- Closes the underside of an indoor transport robot (215 kg laden) and ties its welded uprights together.
- Datum: middle of the body, x across, y astern, z from the floor. Underside at z 60; covers leave x ±247, y -360 to 356.
- Uprights welded on top: side walls, outer faces x ±116; cross walls at y -137, 84 and 249; a rib on each side at y 196, from the side wall out to x ±236, which holds up the plate's edge.
- Castors sweep 61 mm radius about (±180, -238) and 66 about (±172, 282).
- Tyres: 165 diameter, 48 wide, centred x ±194, y 20, z 82.5.
- Wheel arms: x ±118 to ±158, y -45 to 188, underside z 65; they swing 3.5 degrees about y 170, on a shaft ending at x ±164.
- M4 screws from below: covers (±236, -25, 80 and 180), (±80, 344); nose (±105, -339), (±236.3, -120); camera feet (±42.5, -312.3), (±76.5, -300.6). One M5 at (0, 170) locks the shaft.
- 300 a year.

Most of this plate is decided by what has to move through it. I cut it by laser from 3 mm S235, which welds to the uprights and is powder coated with them. Every opening is then free of tooling.

The outline lies 5 mm inside the body's. The castors get round cut-outs of 67 mm radius in front and 72 behind, about 6 mm more than they sweep. The corners outside them are cut away, which leaves a tongue at each end.

Each tyre has an opening from x 116.2 to 224 and 88 mm either way from its axle: 6 mm beside the tyre and about 8 ahead and behind. The arms' undersides are only 2 mm above the plate and dip as they swing, so a second opening runs under them to y 191.

A strip 21 mm wide remains outside each tyre and carries the side covers' screws. Those holes are 5.4 mm for pressed-in M4 nuts, and the shaft's is 6.4 for an M5. Nose and camera holes are plain 4.5.

The part in CadQuery (millimetres):

```python
"""Floor plate. Its underside is z = 0 here, which lies 60 above the floor."""

import math
import cadquery as cq


def sin(degrees):
    return math.sin(math.radians(degrees))


def cos(degrees):
    return math.cos(math.radians(degrees))


def tan(degrees):
    return math.tan(math.radians(degrees))


def both(*points):
    """The points on the robot's right, then their mirror images on its left."""
    return [(side * x, *rest) for side in SIDES for x, *rest in points]


SIDES = RIGHT, LEFT = -1, 1
CLEAR = {3: 3.4, 4: 4.5, 5: 5.5, 6: 6.6, 8: 9}  # clearance holes
CLINCH = {3: (4.2, 6.3, 1.5), 4: (5.4, 7.9, 2), 5: (6.4, 8.7, 2), 6: (8.7, 11, 4)}  # hole, body and height of self-clinching nuts
HALF_W, FRONT, REAR, CORNER_R, BOW_R = 250, -363, 358, 76, 1200
REAR_CORNER_Y = REAR - CORNER_R
SKIRT = 58
LEDGE = 84
AXLE_Y = 20
WHEEL_X = 194
CASTOR_X = 180
CASTOR_Y = -238
CASTOR_ROOM, TAIL_ROOM = 67, 72  # radius that the floor plate leaves round a front castor, and round a rear one, which rises
TAIL_X, TAIL_Y = 172, REAR_CORNER_Y  # the rear castors
ARM_X = 138
ARM_W = 40
ARM_YS = (-45, 188)
ARM_REACH = 150
PIVOT_Y = AXLE_Y + ARM_REACH
SHAFT_BUSH = (23, 10, 30, 1.5)
SHIM = (28, 1)
COVER_T = 2
FRAME_T = 3
FLOOR_Z, FLOOR_INSET = SKIRT + COVER_T, 5
FLOOR_TOP = FLOOR_Z + FRAME_T
WALL_X = 116
END_PLAY = 0.3
SHAFT_GROOVE_W = 1.3
SHIM_X = ARM_X + ARM_W / 2 + SHAFT_BUSH[3]
SHAFT_GRIP = SHIM_X + SHIM[1] + END_PLAY
SHAFT_END = SHAFT_GRIP + SHAFT_GROOVE_W + 2
FACET_TURN = 19
FACET_LEAN = 18
PROW_Y = FRONT + 2
WINDOW_AT = (74, 32)
NOSE_BOLTS = both((105, -339), (236.3, -120))
CAMERA_BACK = 20
COVER_BOLT = 12
FLANK_LOW_YS = (-25, 80, 180)
REAR_BOLT_X = 80
SKIRT_BOLTS = both(*[(HALF_W - COVER_BOLT - 2, y) for y in FLANK_LOW_YS]) + both((REAR_BOLT_X, REAR - COVER_BOLT - 2))


def plate(inset=0):
    """A plate of the body's outline: straight flanks and rear, a bowed front, round corners."""
    half_w, rear = HALF_W - inset, REAR - inset
    bow_end = FRONT + BOW_R - math.sqrt((BOW_R - inset) ** 2 - half_w**2)
    return (
        cq.Workplane("XY")
        .moveTo(half_w, rear)
        .lineTo(-half_w, rear)
        .lineTo(-half_w, bow_end)
        .threePointArc((0, FRONT + inset), (half_w, bow_end))
        .close()
        .extrude(FRAME_T)
        .edges("|Z")
        .fillet(CORNER_R - inset)
    )


def area(x0, x1, y0, y1, radius):
    return (
        cq.Workplane("XY")
        .center((x0 + x1) / 2, (y0 + y1) / 2)
        .rect(abs(x1 - x0), abs(y1 - y0))
        .extrude(FRAME_T)
        .edges("|Z")
        .fillet(radius)
    )


def tail_area(side):
    """The rear corner that a rear castor needs, rounded about the castor."""
    return (
        cq.Workplane("XY")
        .moveTo(side * 300, TAIL_Y - TAIL_ROOM)
        .lineTo(side * TAIL_X, TAIL_Y - TAIL_ROOM)
        .threePointArc(
            (side * (TAIL_X - TAIL_ROOM * cos(45)), TAIL_Y - TAIL_ROOM * sin(45)),
            (side * (TAIL_X - TAIL_ROOM), TAIL_Y),
        )
        .lineTo(side * (TAIL_X - TAIL_ROOM), 420)
        .lineTo(side * 300, 420)
        .close()
        .extrude(FRAME_T)
    )


def facet(side):
    """The plane of one camera facet: its origin is the foot of the prow."""
    normal = (side * sin(FACET_TURN) * cos(FACET_LEAN), -cos(FACET_TURN) * cos(FACET_LEAN), sin(FACET_LEAN))
    return cq.Plane((0, PROW_Y, LEDGE), (cos(FACET_TURN), side * sin(FACET_TURN), 0), normal)


def stand_place(side):
    """Where the back of a nose camera meets the floor plate; +y points into the robot."""
    back = facet(side).toWorldCoords((side * WINDOW_AT[0], WINDOW_AT[1], -CAMERA_BACK))
    turned = cq.Location((back.x, back.y, FLOOR_TOP), (0, 0, 1), side * FACET_TURN)
    return turned * cq.Location((0, -(back.z - FLOOR_TOP) * tan(FACET_LEAN), 0))


STAND_BOLTS = [(-18, 18), (18, 18)]


def camera_foot_bolts():
    return [(stand_place(side) * cq.Location((x, y, 0))).toTuple()[0][:2] for side in SIDES for x, y in STAND_BOLTS]


floor = plate(FLOOR_INSET)
for side in SIDES:
    floor = (
        floor.cut(area(side * (WALL_X + 2), side * 300, -420, CASTOR_Y + CASTOR_ROOM + 1, 10))  # castors swivel here
        .cut(tail_area(side))
        .cut(area(side * (WALL_X + 0.2), side * (WHEEL_X + 30), AXLE_Y - 88, AXLE_Y + 88, 3))
        .cut(area(side * (WALL_X + 0.2), side * (SHAFT_END + 2), AXLE_Y, ARM_YS[1] + 3, 3))
    )

floor = floor.cut(cq.Workplane("XY").pushPoints(both((CASTOR_X, CASTOR_Y))).circle(CASTOR_ROOM).extrude(FRAME_T))
floor = floor.cut(cq.Workplane("XY").pushPoints(SKIRT_BOLTS).circle(CLINCH[4][0] / 2).extrude(FRAME_T))
# the screw that keeps the rockers' shaft from turning
floor = floor.cut(cq.Workplane("XY").pushPoints([(0, PIVOT_Y)]).circle(CLINCH[5][0] / 2).extrude(FRAME_T))
floor = floor.cut(
    cq.Workplane("XY").pushPoints(NOSE_BOLTS + camera_foot_bolts()).circle(CLEAR[4] / 2).extrude(FRAME_T)
)

result = floor
```
